This plate ends the row of three AA cells in a toy's battery bay. One sits at the plus end, and one at the minus end under a coil spring.
- 200,000 a year.
- It is pushed up from below into plastic rails on the end wall. The slot is 8.06 mm wide and about 0.5 mm deep, and ends 4.55 mm above the cell's axis. It must not drop out again.
- The rails' faces stand about 1.4 mm off the wall, 6.8 mm apart. A cell's shoulder may rest on them, with a plus pip only 1 mm high.
- The spring is 3.6 mm inside, is soldered on, and presses with about 5 N.
- A wire is soldered on above the plate, through a gap 3.2 mm wide.
- 1.8 A at most.

With the cell's shoulder against the rails, a 1 mm pip ends about 0.4 mm from the wall. A flat plate 0.3 mm thick would miss it by a hair. So I press a dimple 0.9 mm high into the middle, which brings the contact 1.2 mm off the wall. Its foot is 3.6 mm across and centres the spring, so one plate serves both ends of the row.

It is stamped from 0.3 mm brass, which solders and conducts well, and nickel-plated. The plate is 8 × 9 mm. A tag 2.4 mm wide rises 2.3 mm above it into the gap, clear of the cell.

Each edge has a barb that stands out 0.45 mm. It slopes on the leading side and is square behind, so it slides up the rail and bites when the plate is drawn back.

The part in build123d (millimetres):

```python
"""End contact."""

from functools import cache
from math import radians, tan
from build123d import *

DRAFT = 0.6  # degrees, unless a post is given its own
CELL_PITCH = 14.5
CONTACT_THICK = 0.3
CONTACT_WIDTH = 8
CONTACT_HEIGHT = 9
CONTACT_CORNER = 0.5
DIMPLE_D, DIMPLE_HEIGHT = 1.8, 0.9  # it meets a cell's pip, or centres a spring


def post(at, d, z0, z1, draft=DRAFT):
    """A round post along Z that is d across at z0 and widens toward z1, or narrows if the draft is negative."""
    at, length = Vector(at), abs(z1 - z0)
    plane = Plane((at.X, at.Y, z0), (1, 0, 0), (0, 0, z1 - z0))
    if not draft:
        return Solid.make_cylinder(d / 2, length, plane)
    return Solid.make_cone(d / 2, d / 2 + length * tan(radians(draft)), length, plane)


TAG_WIDTH, TAG_HEIGHT = 2.4, 6.8  # the solder tag of an end contact, above the cell's axis
BARB, BARB_Y = 0.45, 0.5


def contact_width(cells):
    return CONTACT_WIDTH + (cells - 1) * CELL_PITCH


def contact_barb(cells, side):
    """It bites into the rail as the contact is pushed home; the corners run anticlockwise round the blank."""
    x = contact_width(cells) / 2
    return [(side * (x + out), y) for out, y in ((0, BARB_Y), (BARB, BARB_Y), (0, BARB_Y + 6 * BARB))][::side]


def dimples(cells):
    return [((k - (cells - 1) / 2) * CELL_PITCH, 0) for k in range(cells)]


@cache
def make_contact(cells):
    """A double contact links two cells; a single one has a solder tag."""
    foot = DIMPLE_D + 2 * DIMPLE_HEIGHT
    with BuildPart() as contact:
        with BuildSketch() as blank:
            Rectangle(contact_width(cells), CONTACT_HEIGHT)
            if cells == 1:
                Rectangle(TAG_WIDTH, TAG_HEIGHT, align=(Align.CENTER, Align.MIN))
            fillet(blank.vertices(), CONTACT_CORNER)
            for side in (1, -1):
                Polygon(*contact_barb(cells, side), align=None)
        extrude(amount=CONTACT_THICK)
        add([post(at, foot, CONTACT_THICK, CONTACT_THICK + DIMPLE_HEIGHT, -45) for at in dimples(cells)])
        add([post(at, foot, 0, DIMPLE_HEIGHT, -45) for at in dimples(cells)], mode=Mode.SUBTRACT)
    return contact.part


result = make_contact(1)
```
